Each end of a headset's channel-shaped headband needs closing on the side toward the head. 400,000 a year.

All sizes are from the centre of the band's curve, with angles up from the horizontal.

1. The recess in the band is 31.7 wide at its ledge, which lies at radius 86.5. It runs from the band's end at 22.5° to the head pad at 34.7°.
2. Two bosses for 2 mm screws (head 3.8 x 1.65) stand parallel to the 45° line, 26.8 from it toward the band's end and 12.4 either side of the middle. Their faces are 83.8 out along that line.
3. A slider 20 wide runs out under the cover. Its inner face, curved to radius 120, lies at radius 88.9 at the band's end and 86.6 at the pad. It must run free.
4. Two spring strips, 4 wide, end at 29.6° in line with the screws, inner face at radius 89.5. Each presses toward the head with 2 N, or 4 N when the band is forced open, and must be held.
5. The pad's two tongues, at radius 86.6 to 88, reach down to 31.6°. They must be held but free to slip.

One ABS moulding does the closing and the holding. It is a curved plate 1.7 thick and 31.4 wide, which leaves about 0.15 a side in the recess. The plate laps the pad's tongues by 3°, so they slip behind it but can't drop out.

At the band's end the slider lies 2.4 mm above the ledge. A raised wall fills that gap and is cut back to 0.15 mm from the slider.

Two ribs, 2.8 long and 1.2 wide, reach up to the strips' ends. They stop short of the tongues. Removing the covers of both ends frees strips and pad.

The screw bosses lie deeper than the plate, so 6 mm sockets reach down to them. They leave 1 mm under each head and sink it below the surface. Ribs, sockets and holes all follow the screws' direction, so the tool pulls straight along it with no side core. A shallow groove crosses the face near the seam.

CAD program (OpenSCAD, mm):

```openscad
// End cover.

$fn = 96;
ARC_FN = 720;  // for the large radii
EPS = 0.1;

WALL = 2;
RIM = 1.1;
PLAY = 0.2;
DRAFT = 2;
SCREW_HOLE = 2.3;
HEAD_HOLE = 4.1;
SOCKET_D = 6;
SLANT = 45;
BAND_IN = 85.5;
BAND_OUT = 92;
BAND_W = 34;
SEAM = 22.5;
END_WALL = 1.3;
STRIP = 1.7;
PAD_START = 34.5;
COVER_IN = BAND_IN - 0.7;
LEDGE = BAND_IN + 1;
FLOOR = BAND_OUT - WALL;
COVER_W = BAND_W - 2 * (RIM + PLAY);
COVER_SCREWS = [for (y = [-12.4, 12.4]) [-26.8, y]];
COVER_SEAT = 82.8;
COVER_BOSS = 83.8;
MOUTH_X = -LEDGE * sin(SLANT - SEAM);
SPRING_T = 1;
SPRING_OUT = FLOOR + 0.5;
SPRING_IN = SPRING_OUT - SPRING_T;
SPRING_LANES = [for (p = COVER_SCREWS) p[1]];  // the cover screws' bosses stop them lengthwise
SPRING_RIB_X = -22.8;  // in the frame of the slanted screws
SPRING_RIB_L = 2.8;
DETENT = 54;
SLIDER_IN = 85.2;
TRACK_R = 120;
SLIDER_W = 20;
SLIDER_PLAY = 0.15;
CLICK = 2.7;
CLICKS = 10;
STROKE = CLICK * CLICKS;
SLIDER_TIP = STROKE + 5.5;
RIB_T = 1.2;

// The frame on the band at this angle: x up along it, z outward.
module radial(angle) {
    rotate([0, 90 - angle, 0]) rotate(180) children();
}

// Round bosses or holes at the cover's screws: d across at start, and wider by their draft at end, further in.
module posts(d, start, end, draft = 1) {
    height = start - end;
    radial(SLANT)
        for (p = COVER_SCREWS)
            translate([p[0], p[1], end])
                cylinder(h = height, r1 = d / 2 + height * tan(draft), r2 = d / 2);
}

// A block in the frame of the slanted screws.
module slab(x0, x1, width, z0, z1) {
    radial(SLANT)
        translate([x0, -width / 2, z0])
            cube([x1 - x0, width, z1 - z0]);
}

// A curved bar about the band's centre, narrower outward by its draft.
module arc(r0, r1, width, start, end, draft = 0) {
    outer = width / 2 - (r1 - r0) * tan(draft);
    rotate([90, -start, 0])
        rotate_extrude(angle = end - start, $fn = ARC_FN)
            polygon([[r0, -width / 2], [r1, -outer], [r1, outer], [r0, width / 2]]);
}

// A curved bar along the slider's track, from z0 to z1 outside the slider's inner face.
module track(z0, z1, width, start = -70, end = SLIDER_TIP, draft = 0) {
    rotate([0, -DETENT, 0])
        translate([SLIDER_IN - TRACK_R, 0, 0])  // the centre that the slider turns about
            arc(TRACK_R + z0, TRACK_R + z1, width,
                start / TRACK_R * 180 / PI, end / TRACK_R * 180 / PI, draft);
}

z = COVER_IN * cos(SEAM + STRIP - SLANT);
x = COVER_IN * sin(SEAM + STRIP - SLANT);

// the spring strips bear on them
module ribs() {
    height = 5;
    inset = 2 * height * tan(1);
    intersection() {
        radial(SLANT)
            for (y = SPRING_LANES)
                translate([SPRING_RIB_X, y, COVER_SEAT])
                    linear_extrude(height = height, scale = [1 - inset / SPRING_RIB_L, 1 - inset / RIB_T])
                        square([SPRING_RIB_L, RIB_T], center = true);
        arc(COVER_IN, SPRING_IN, BAND_W, SEAM, PAD_START);
    }
}

// closes the mouth under the slider
module mouth() {
    intersection() {
        arc(COVER_IN - EPS, FLOOR, SLIDER_W, SEAM + 0.1, PAD_START);
        slab(-FLOOR, MOUTH_X + END_WALL, BAND_W, 0, FLOOR + EPS);
    }
}

module screw_holes() {
    radial(SLANT)
        for (p = COVER_SCREWS)
            translate([p[0], p[1], COVER_SEAT - EPS])
                cylinder(h = COVER_BOSS + 3 - COVER_SEAT + EPS, d = SCREW_HOLE);
}

module cover() {
    difference() {
        union() {
            arc(COVER_IN - EPS, LEDGE, COVER_W, SEAM + 0.1, PAD_START);
            mouth();
            ribs();
            posts(SOCKET_D, COVER_BOSS, COVER_SEAT - 5);
        }
        posts(HEAD_HOLE, COVER_SEAT, COVER_SEAT - 7);
        screw_holes();
        arc(60, COVER_IN, BAND_W, SEAM, 90);
        track(-SLIDER_PLAY, 5, SLIDER_W + 2 * PLAY, draft = -DRAFT);
        slab(x - 0.25, x + 0.25, BAND_W, z - 2, z + 0.5);  // a shallow groove marks off the cover's edge at the band's end
    }
}

cover();
```
